If the power fails, a firefighter must be able to raise or lower a water cannon by hand. The drive's shaft is there for it: 12 mm across, standing 23 mm out of a flat cover 49 mm square, with a flat on one side centred 8 mm from the cover. It takes about 3 N m to turn, and nearly eight turns for the full range. Design what the hand holds. Think of thick wet gloves, and of fingers that must get behind the rim without touching the cover or its four screw heads. It also turns whenever the motor runs, so nothing on it may catch a sleeve or a cable. Hot water, soot and frost. We build 100 a year.

Gloves and 3 N m set the diameter. At 86 mm the hand pushes with 3 / 0.043 = 70 N; at 54 mm it would be 111 N.

I chose a star grip without a crank handle, as a handle would catch things when the motor turns the wheel. Six 31 mm hollows round the rim give wet gloves a hold. With sharp edges they would leave twelve nearly square corners on the rim, which can catch a sleeve or cut a glove as the motor turns the wheel. So these corners are rounded to 3 mm, and the rim's front and back edges to 1 mm all the way round, hollows included. The dish in the front face stops 2.8 mm short of the hollows, as a wider one that they cut into would leave twelve sharp points there.

The rim is 9 mm thick and sits at the far end of a slim 26 mm neck. With 1 mm of air under the hub, that leaves 32 mm between cover and rim for fingers. The 12 mm bore is reamed to the shaft, and an M5 set screw, 7 mm from the hub's end, bears on the shaft's flat.

It is turned from 6061 bar, then the rim is milled to its star outline, its edges are rounded and the screw's hole is tapped. Aluminium doesn't rust and is light on the shaft.

The part in CadQuery (millimetres):

```python
"""Elevation handwheel. z = 0 is the hub's end, 1 mm off the cover; z runs away from the cover."""

from math import hypot
import cadquery as cq

SET_SCREW_AT = 7
RIM_STOCK = 1  # on the radius: milled off as the hollows are cut
STAR_CORNER, STAR_EDGE = 3, 1  # rounds, so that nothing catches a sleeve or cuts a glove

d, reach = 86, 40

# As turned; the dish in front stays clear of the hollows.
profile = [
    (6.5, 0),
    (12.5, 0),
    (13, 0.5),
    (13, reach - 11),
    (d / 2 - 14, reach - 9),
    (d / 2 + RIM_STOCK, reach - 9),
    (d / 2 + RIM_STOCK, reach),
    (d / 2 - 14, reach),
    (d / 2 - 17, reach - 4),
    (6.5, reach - 4),
    (6, reach - 4.5),
    (6, 0.5),
]

# The rim's outline: the six hollows of a star grip, with rounded corners.
hollows = cq.Workplane("XY").polarArray(0.55 * d, 0, 360, 6).circle(round(0.36 * d) / 2).extrude(reach)
grip = cq.Workplane("XY").circle(d / 2).extrude(reach).cut(hollows).edges("|Z").fillet(STAR_CORNER)


def on_rim(edge):
    """True for the star's edges, false for those of hub and dish."""
    middle = edge.Center()
    return edge.geomType() == "CIRCLE" and hypot(middle.x, middle.y) > 30


wheel = (
    cq.Workplane("XZ")
    .polyline(profile)
    .close()
    .revolve(360, (0, 0, 0), (0, 1, 0))
    .intersect(grip)
    .edges()
    .filter(on_rim)
    .fillet(STAR_EDGE)
)

set_screw = cq.Workplane("YZ", origin=(0, 0, SET_SCREW_AT)).circle(5 / 2).extrude(20)

result = wheel.cut(set_screw)
```
